A cart's wheel bearing sits in a cast housing that is open on its outer side. This piece closes the opening and also holds the bearing's outer ring, which locates the whole wheel set sideways.

Datum: the housing's outer face.
- Bore 110 H7; the bearing's outer ring lies 6 below the face.
- The ring may be touched only outside a diameter of 100, and needs about 0.4 of end play.
- The axle's end, 60 across, turns and stands 1 proud of the face.
- Four M8 threads, 18 deep, on a 134 circle; the bolts are M8 x 25. The housing is 160 across.
- Side push from the wheel: up to 3 kN.
- Grease inside, workshop dust outside.
- 360 a year.

One turned piece can do both jobs, because the ring that centres it in the bore also reaches the bearing. I turn it from S235 bar; a casting would need nearly the same cuts.

The spigot is 109.9 across and 5.6 long, so it stops 0.4 short of the bearing. It is bored to 100 and so bears only where the outer ring allows. The bore runs on 4 mm into the flange, which leaves 3 mm in front of the turning axle and a floor of 6.

The flange is 156 across, just inside the housing's outline, and 10 thick. An M8 x 25 bolt then has 15 mm of thread in the housing. The 3 kN push is under 1 kN a bolt. The spigot's edge has a 1 mm lead-in so that it finds the bore.

CAD program (FreeCAD, mm):

```python
"""Blind cover."""

import math

import FreeCAD as App
import Part
from FreeCAD import Vector

LEAD_IN = 1
BEARING_OD, BEARING_W, BEARING_ABUT = 110, 28, 100
HOUSING_W = 48
LIP_T = 2
SEAL_W = 10
RELIEF = 2
BEARING_AT = LIP_T + SEAL_W + RELIEF
COVER_D = 156
COVER_T = 10
COVER_PCD = 134
COVER_BOLTS = 4
COVER_RECESS = 4
COVER_FLOAT = 0.4
SPIGOT_PLAY = 0.1
SPIGOT_L = HOUSING_W - BEARING_AT - BEARING_W - COVER_FLOAT
CLEAR = {4: 4.5, 5: 5.5, 6: 6.6, 8: 9, 10: 11, 12: 13.5, 16: 17.5}


def half_section(*corners):
    """Corners (radius, z) of a round piece."""
    points = [Vector(r, 0, z) for r, z in corners]
    return Part.Face(Part.makePolygon(points + points[:1]))


SPIGOT_D = BEARING_OD - SPIGOT_PLAY
middle = [(0, COVER_T), (0, COVER_RECESS)]

rim = [(BEARING_ABUT / 2, COVER_RECESS), (BEARING_ABUT / 2, -SPIGOT_L), (SPIGOT_D / 2 - LEAD_IN, -SPIGOT_L), (SPIGOT_D / 2, LEAD_IN - SPIGOT_L), (SPIGOT_D / 2, 0),
       (COVER_D / 2, 0), (COVER_D / 2, COVER_T - LEAD_IN), (COVER_D / 2 - LEAD_IN, COVER_T)]
lid = half_section(*rim, *middle).revolve(Vector(0, 0, 0), Vector(0, 0, 1), 360)

holes = []
for i in range(COVER_BOLTS):
    angle = math.radians(45 + i * 360 / COVER_BOLTS)
    position = Vector(COVER_PCD / 2 * math.cos(angle), COVER_PCD / 2 * math.sin(angle), -1)
    holes.append(Part.makeCylinder(CLEAR[8] / 2, COVER_T + 2, position))

result = lid.cut(holes)
Part.show(result)
```
